In two openings of a robot arm, an 8 mm rubber block grips four lines and must be squeezed evenly to 7 mm by a pair of these pieces on its outer face, so 1,200 are needed a year. From the centre of the smaller opening, which measures 44 × 52 mm with 14 mm corners, the lines stand in a column along the 52 mm side and are 10 mm thick at most; each piece lies at 13 mm to one side of them, over two M5 threads at 11 mm above and below the centre. The place is damp and sees vibration.

The piece has to spread two screw forces over soft rubber without touching the lines or the casting. A strip 13 mm wide, centred 13 mm out, runs from 6.5 to 19.5 mm. That leaves 1.5 mm to the thickest line and 2.5 mm to the opening's side.

It is 38 mm long, so it presses beyond both screws, and its 6 mm corners stay clear of the opening's rounded ones. Two 5.5 mm holes, 22 mm apart, pass the M5 screws.

The strip is cut from 3 mm mild steel sheet, stiff enough over so short a span. Laser cutting gives outline and holes in one pass without a tool, and zinc plating keeps off rust.

The part in CadQuery (millimetres):

```python
"""Clamp bar. The origin is the middle of its face on the rubber, 13 mm to the side of the opening's centre; Y runs along the column of lines, and Z away from the rubber."""

import cadquery as cq

CLEAR = {3: 3.4, 4: 4.5, 5: 5.5, 6: 6.6, 8: 9, 10: 11, 12: 13.5, 16: 17.5, 20: 22}
CLAMP_BAR = (13, 38)
BAR_HOLES = [(0, -11), (0, 11)]
SHEET = 3


def make_clamp_bar():
    return (
        cq.Workplane("XY")
        .rect(*CLAMP_BAR)
        .extrude(SHEET)
        .edges("|Z")
        .fillet(6)
        .faces(">Z")
        .workplane(origin=(0, 0, SHEET))
        .pushPoints(BAR_HOLES)
        .hole(CLEAR[5])
    )


result = make_clamp_bar()
```
